About 3.4 million of these sheets a year go into the stators of two servo motors, in packets of 100 and 68. Each packet is gripped in an aluminium frame bored to 113 mm, with a groove 4.3 mm wide that reaches radius 58.3, and must hold 14.4 N m from room temperature to 130 °C. Inside, concentric with the frame, an eight-pole rotor of 70.4 mm turns at 3,000 rpm with 0.6 mm of air; twelve coils are wound in place by a 2.2 mm needle, over insulators with four 1.8 mm pegs at radius 53.4.

The field alternates at 200 Hz, so the core is made of 0.5 mm silicon steel sheets, stamped complete in one die.

The outside is 113.2 mm, 0.2 mm over the frame's bore. Aluminium outgrows steel by about 0.0013 mm a kelvin at this size, so a rise of 110 K takes 0.14 mm and leaves 0.06 mm of grip. A 4 mm tab reaching radius 58 stops the packet turning if the grip is ever lost. It also lines up the sheets.

The bore is 71.6 mm. Twelve teeth, 9.5 mm wide, carry 15.6 mm shoes with 3 mm mouths for the needle. The yoke is at least 5.7 mm deep behind the slots. Neighbouring teeth peak a third of a cycle apart, so between two of them it carries up to 0.58 of a tooth's peak flux, which needs 5.5 mm. That leaves little to spare.

Peg holes of 2.2 mm stand behind every tooth, where the flux parts to both sides and they hinder it least. Twelve of them keep the phases alike, though only four take pegs.

The model, in build123d:

```python
"""Round stator lamination."""

import math
from functools import cache
from build123d import *

class Sizes:
    """A group of named sizes."""

    def __init__(self, **sizes):
        self.__dict__.update(sizes)


CUT = Mode.SUBTRACT
CLEAR = {2.5: 2.9, 3: 3.4, 4: 4.5, 5: 5.5, 6: 6.6}
SLOTS = 12
SHEET = 0.5
PEG_HOLE = 2.2
CORE_70 = Sizes(rotor=35, bore=35.8, shoe=37.8, shoe_w=15.6, root=49.5, floor=50.9, tooth=9.5, peg=53.4, rim=55, flat=30.5, magnet=22.5, magnet_edge=1.5,
                seat=30, light_r=22.5, light=7, disc=62, rear_bearing=(20, 47, 14), rear_shoulder=26)
ROUND_STACK = 113
STACK_GRIP = 0.2
STACK_KEY = Sizes(w=4, r=58, play=0.3, angle=240)  # a tab on every round sheet, in a groove of the frame
TIE_ANGLE, BAR_ANGLE = 22.5, 67.5
BAR_PLAY = 0.03
CORNER = 2  # of the octagons


def polar(r, degrees):
    return r * math.cos(math.radians(degrees)), r * math.sin(math.radians(degrees))


def circle_of(r, count, first=0):
    return [polar(r, first + k * 360 / count) for k in range(count)]


def octagon(size, radius=CORNER):
    with BuildSketch() as sketch:
        RegularPolygon(size / 2, 8, major_radius=False, rotation=22.5)
        fillet(sketch.vertices(), radius)
    return sketch.sketch


def rounded(w, h, radius, at=(0, 0), turn=0):
    with BuildSketch() as sketch:
        with Locations(at):
            RectangleRounded(w, h, radius, rotation=turn)
    return sketch.sketch


def stack_key(play=0):
    return rounded(8 + 2 * play, STACK_KEY.w + play, 0.5, polar(STACK_KEY.r - 4, STACK_KEY.angle), STACK_KEY.angle)


def slot_polygon(c, more=0):
    """The inside of the yoke: square to each tooth, and flat across each needle lane."""
    with BuildSketch() as sketch:
        RegularPolygon(c.root + more, SLOTS, major_radius=False, rotation=180 / SLOTS)
        RegularPolygon(c.floor + more, SLOTS, major_radius=False, mode=Mode.INTERSECT)
    return sketch.sketch


def tooth_ring(c):
    """Everything inside the yoke: the bore and the twelve slots."""
    with BuildSketch() as room:
        add(slot_polygon(c))
        with PolarLocations(0, SLOTS):
            with Locations((c.root, 0)):
                Rectangle(2 * (c.root - c.shoe), c.tooth, mode=CUT)
            with Locations((c.shoe - 3, 0)):
                Rectangle(6, c.shoe_w, mode=CUT)
        Circle(c.bore)
    return room.sketch


def peg_points(c):
    """A hole behind every tooth, out in the yoke where its flux parts, so that all three phases are alike."""
    return circle_of(c.peg, SLOTS)


@cache
def stator_outline(c, f=None):
    with BuildSketch() as outline:
        if f:
            add(octagon(f.body))
            with Locations(*circle_of(f.tie_r, 4, TIE_ANGLE)):
                Circle(CLEAR[f.tie] / 2 + 0.15, mode=CUT)
            with Locations(*circle_of(f.tie_r, 4, BAR_ANGLE)):
                Circle((f.bar + BAR_PLAY) / 2, mode=CUT)
        else:
            Circle((ROUND_STACK + STACK_GRIP) / 2)
            add(stack_key())
        add(tooth_ring(c), mode=CUT)
        with Locations(*peg_points(c)):
            Circle(PEG_HOLE / 2, mode=CUT)
    return outline.sketch


outline = stator_outline(CORE_70)

with BuildPart() as sheet:
    extrude(outline, SHEET)

result = sheet.part
```
